- Upper half of a toy claw's left finger. It closes over two links, a flat core and the grip pad's key.
- Datum: the rear link pin, at mid-height of the links. x forward, y toward the other finger, z up.
- Links: 8 mm high, with 6.25 mm bores at (0, 0) and (25.5, 9) and eyes of 5.1 mm radius. They leave the finger sideways when it is open and rearward when it is shut.
- Core: a plate 2 mm thick about z 0, with holes of 2.8 mm at (58.5, 7) and 6.2 mm at (81, 2.5). Its edge toward the other finger carries a cross plate 17 mm high, from x 61.2 to 104 and y 11.5 to 13.3, with the pad's key behind it.
- Pad key: 10.8 mm wide about x 84.5, 5.7 mm high above z 0.
- Lower half: 3.2 mm holes under both pins and at (81, 2.5). Its face lies at z −4.25 round the pins.
- Load: up to 45 N on the front pin, with things up to 80 mm across in the claw.
- 40,000 a year.

The links need pins held at both ends. I mould the pins into this half: two posts, 5.9 mm across, run down through the links and meet the lower half, where a screw pulls each one tight. At 45 N a post with its screw hole has about 23 mm² of section, so it shears at 2 MPa. The posts leave a slot of 8.5 mm, which gives the links half a millimetre of height to move in.

The shell is ABS with walls of about 1.6 mm, drawn straight up. The rear is cut open so that the links can swing from sideways to rearward. A third post at (81, 2.5) passes through the core and takes the tip screw, and a thin pin at (58.5, 7) places the core. A pocket ends 0.1 mm above the pad's key and traps it.

The bosses over the pins are cored from inside, with cross webs, so that they don't sink. Other places would sink too if the hollow didn't follow them: the raised panel at x 34 to 51 would have 3 mm, the block at x 62 to 73 2.8 mm, the round stud at (98.6, 7.4) 4 mm, the ledge along the outer edge, behind x 33 and round the tip, 3.4 mm, and the front of the round knuckle at (58.5, 4.3) 5.3 mm. So the hollow rises to 1.6 mm below the top of each. It stays about 1.6 mm in from their outer sides, and 2 mm in along the ledge, whose upper edge slants. The recess at x 74 to 95 follows the outer edge, which leaves a rim about 1.6 mm wide at half its height; a straight side would leave up to 3.6 mm.

The model, in CadQuery:

```python
"""Left finger top. It is drawn with y toward the other finger, then mirrored: in the result y points away from the other finger."""

import math
import cadquery as cq

WALL, THIN = 2.0, 1.6
DRAFT, SLIM = math.tan(math.radians(1)), math.tan(math.radians(0.6))  # on shells; on ribs, bosses and deep cores
PLAY = 0.25  # above and below the links
BOSS_R, PILOT_R = 3.0, 1.15  # for thread-forming screws of 2.9
LINK_H = 8
PIVOT_R = 3
PIN_STEP = (25.5, 9)
FINGER = [(-9, -8), (-7, -13, 2), (20, -15.2, 60), (32.5, -13.2), (34.7, -9.2), (50.5, -3.2), (54.5, -5.8, 6), (63, -4.8, 6), (66, 1), (71.5, 0.3),
          (74, -7, 6), (89, -3.8), (101, -2.6, 12), (107.8, 7, 6), (107.6, 11.4), (61, 11.4), (57, 14, 4), (51, 10.8), (36.5, 11.4), (31, 16.3, 5), (-6, 16.3, 3.5), (-7, 6)]
FINGER_BODY = [(-10, -7.3), (12, -10.6, 40), (29, -11, 30), (55, -2.2), (57.3, 11), (37, 12.5), (31, 18), (-9, 18)]
FINGER_RIDGE = [(-9.5, -7.6), (13, -10.4), (29, -10), (27, 4), (17, 6), (6, 3.8), (-8, 1)]
FINGER_TIP = [(70, 12.6), (71, 1.5), (74, -7.2, 6), (88, -3.8, 10), (97.8, 4), (97.8, 12.6)]
FINGER_STEP = [(86, -3), (99.5, -1, 10), (105.6, 7.5, 4), (105.6, 12.6), (86, 12.6)]
FINGER_RECESS = [(74.2, 9, 1.5), (75, -3.6, 3.5), (86.6, -1, 7), (94.5, 5.3, 2.5), (94.5, 9, 1.5)]  # follows the tip's outer edge, so that the rim stays thin
FINGER_RELIEF = [(34, 7.4, 2), (33.5, -3.6, 2), (51, 3, 2), (51, 7.4, 2)]
FINGER_MOUTH = [(-12, -4), (-4, -5.7), (20, -5.7), (33, 2), (33, 20), (-12, 20)]
CORE_T = 2
KNUCKLE = (58.5, 4.3)
TIP_SCREW = (81, 2.5)
KEY_H = 5.7
PAD_X = 84.5


def rect(x0, x1, y0, y1, r=0):
    return [(x0, y0, r), (x1, y0, r), (x1, y1, r), (x0, y1, r)]


def corners(outline, z, inset, insets):
    """Start, end, centre and turn of each corner, moved inward by inset. A radius that any of the insets uses up is left sharp."""
    if sum(a[0] * b[1] - a[1] * b[0] for a, b in zip(outline, outline[1:] + outline[:1])) < 0:
        outline = outline[::-1]
    points, found = [cq.Vector(p[0], p[1], z) for p in outline], []
    for k, point in enumerate(points):
        u, v = (point - points[k - 1]).normalized(), (points[(k + 1) % len(points)] - point).normalized()
        n, m = cq.Vector(-u.y, u.x, 0), cq.Vector(-v.y, v.x, 0)
        turn, r = math.atan2(u.cross(v).z, u.dot(v)), (*outline[k], 0)[2]
        side, tip = math.copysign(1, turn), point + (n + m) * (inset / (1 + n.dot(m)))
        r = r - side * inset if r and all(r - side * d > 0.15 for d in insets) else 0
        run = r * math.tan(abs(turn) / 2)
        found.append((tip - u * run, tip + v * run, tip - u * run + n * (side * r), math.degrees(turn) if r else 0))
    return found


def stack(outline, *levels):
    """An outline extruded through levels (z, inset): draft and chamfers in one feature, with true planes and cones."""
    rings, faces = [corners(outline, z, d, [d for _, d in levels]) for z, d in levels], []
    for low, high in zip(rings, rings[1:]):
        for k, (start, end, centre, turn) in enumerate(low):
            if turn:
                section = cq.Face.makeFromWires(cq.Wire.makePolygon([centre, start, high[k][0], high[k][2]], close=True))
                sector = cq.Solid.revolve(section, abs(turn), centre, centre + cq.Vector(0, 0, turn))
                faces.extend(face for face in sector.Faces() if face.geomType() in ("CONE", "CYLINDER"))
            faces.append(cq.Face.makeFromWires(cq.Wire.makePolygon([low[k - 1][1], start, high[k][0], high[k - 1][1]], close=True)))
    for ring in (rings[0], rings[-1]):
        edges = []
        for k, (start, end, centre, turn) in enumerate(ring):
            edges.append(cq.Edge.makeLine(ring[k - 1][1], start))
            if turn:
                middle = centre + ((start + end) * 0.5 - centre).normalized() * (start - centre).Length
                edges.append(cq.Edge.makeThreePointArc(start, middle, end))
        faces.append(cq.Face.makeFromWires(cq.Wire.assembleEdges(edges)))
    return cq.Solid.makeSolid(cq.Shell.makeShell(faces))


def block(outline, root, tip, edge=0, draft=SLIM, inset=0):
    """A pad or pocket that has its size at z = root and narrows toward z = tip, where its edge may be chamfered."""
    up, taper = math.copysign(1, tip - root), inset + (abs(tip - root) - edge) * draft
    return stack(outline, (root, inset), *([(tip - up * edge, taper)] if edge else []), (tip, taper + edge))


def blend(shape, r, foot):
    """The solid with its sharp edges rounded, but for those at z = foot."""
    solid = shape.Solids()[0]

    def sharp(edge):
        middle = edge.positionAt(0.5)
        normals = [face.normalAt(middle) for face in edge.ancestors(solid, "Face").Faces()]
        return normals[0].dot(normals[-1]) < 0.97

    return solid.fillet(r, [edge for edge in solid.Edges()
                            if sharp(edge) and any(abs(edge.positionAt(u).z - foot) > 0.01 for u in (0, 0.5, 1))])


def turned(profile, at=(0, 0)):
    """A profile (r, z) revolved about the upright through at."""
    return cq.Workplane("XZ", origin=(*at, 0)).polyline(profile).close().revolve(360, (0, 0, 0), (0, 1, 0)).val()


def post(at, r, root, tip, edge=0):
    """A drafted boss, or the hole of a core pin, with radius r at its tip."""
    up = math.copysign(1, tip - root)
    return turned([(0, root), (r + abs(tip - root) * SLIM, root), *([(r, tip - up * edge)] if edge else []), (r - edge, tip), (0, tip)], at)


def pilot(at, mouth, floor, r=PILOT_R):
    """The hole of a thread-forming screw, with its lead-in."""
    way = math.copysign(1, floor - mouth)
    return turned([(0, mouth), (r + 0.35, mouth), (r, mouth + way * 0.5), (r - abs(floor - mouth) * SLIM, floor), (0, floor)], at)


def webs(at, top):
    x, y = at
    return [block(rect(x - 5.5, x + 5.5, y - 0.75, y + 0.75), top, gap),
            block(rect(x - 0.75, x + 0.75, y - 5.5, y + 5.5), top, gap)]


seam, gap, roof = CORE_T / 2, LINK_H / 2 + PLAY, 6.6
pins = [((0, 0), 14.3), (PIN_STEP, 13)]
slope = (
    cq.Workplane("XZ")
    .workplane(offset=-20)
    .polyline([(-15, 0), (32, 0), (32, 6), (15, 11.4), (-15, 11.4)])
    .close()
    .extrude(40)
    .val()
)

shell = stack(FINGER, (seam, -0.3), (2.6, -0.3), (4.4, 1.3)).fuse(
    blend(stack(FINGER_BODY, (seam, 0), (6, 0.3), (8.2, 2)), 1.6, foot=seam),
    blend(stack(FINGER_RIDGE, (6, 0.4), (12, 1.8)).intersect(slope), 1.2, foot=6),
    turned([(0, seam), (9, seam), (8.9, 3), (6.3, 6.3), (0, 6.3)], KNUCKLE),
    block(rect(62, 73, 2.6, 12.6), seam, 7.5, 0.8),
    blend(stack(FINGER_TIP, (seam, 0), (6.4, 0.4), (9, 1.9)), 1.2, foot=seam),
    blend(block(FINGER_STEP, seam, 6.1), 1.2, foot=seam),
    turned([(0, 5), (3.4, 5), (3.3, 7), (2.2, 8.2), (0, 8.4)], (98.6, 7.4)),
    blend(block(FINGER_RELIEF, 7.5, 9.6), 0.9, foot=7.5),
).clean()
shell = shell.intersect(block(FINGER, seam, 16, draft=DRAFT)).clean()
shell = shell.fuse(*(blend(post(at, 6.4, gap, top), 1.6, foot=gap) for at, top in pins)).clean()

inside = block(FINGER, 0, 16, inset=THIN)
hollows = [
    block(FINGER_BODY, 0, roof, 0.8, inset=1.9),
    stack(FINGER_RIDGE, (5, 2), (11, 3)).intersect(slope.translate(cq.Vector(0, 0, -THIN))),
    block(FINGER_TIP, 0, KEY_H + 0.1, inset=1.9),
    block(FINGER_STEP, 0, 4.4, inset=THIN),
    block(rect(52, 74, 4.4, 9.6), 0, 4.7),
    block(rect(55.6, 64, -1.4, 7.5, 4), 0, 4.7, 0.8),
    # under the raised panel, the block behind the tip, the stud and the ledge
    block(FINGER_RELIEF, 0, 8, inset=THIN),
    block(rect(63.6, 73.5, 4.2, 11), 0, 5.9),
    post((98.6, 7.4), 1.8, 0, 6.8, 0.5),
    block(FINGER, 0, 2.8, inset=WALL),
]
rings = [post(at, 6.3, 16, gap) for at, _ in pins]
shell = shell.cut(
    *(h.intersect(inside).cut(*rings) for h in hollows),
    block(FINGER_MOUTH, 0, gap),
    block(FINGER_RECESS, 9.1, 7.4, 0.5),
    block(rect(PAD_X - 5.9, PAD_X + 5.9, 8.5, 13), 0, KEY_H + 0.1),
).clean()

# posts for the links and screws
cores = [
    core
    for at, top in pins
    for core in turned([(PIVOT_R + 0.04, 3), (4.7, 3), (4.6, top - THIN), (PIVOT_R + 0.14, top - THIN)], at).cut(*webs(at, top)).Solids()
]
shell = shell.cut(*cores).clean()
shell = shell.fuse(
    *(post(at, PIVOT_R - 0.05, gap + 0.5, -gap, 0.3) for at, _ in pins),
    post(TIP_SCREW, BOSS_R, 7, -seam),
).clean()
shell = shell.cut(*(pilot(at, -gap, top - THIN) for at, top in pins), pilot(TIP_SCREW, -seam, 6.2)).clean()
shell = shell.fuse(post((KNUCKLE[0], 7), 1.3, 5.5, 0.1)).clean()

result = cq.Workplane(obj=shell).mirror("XZ")
```
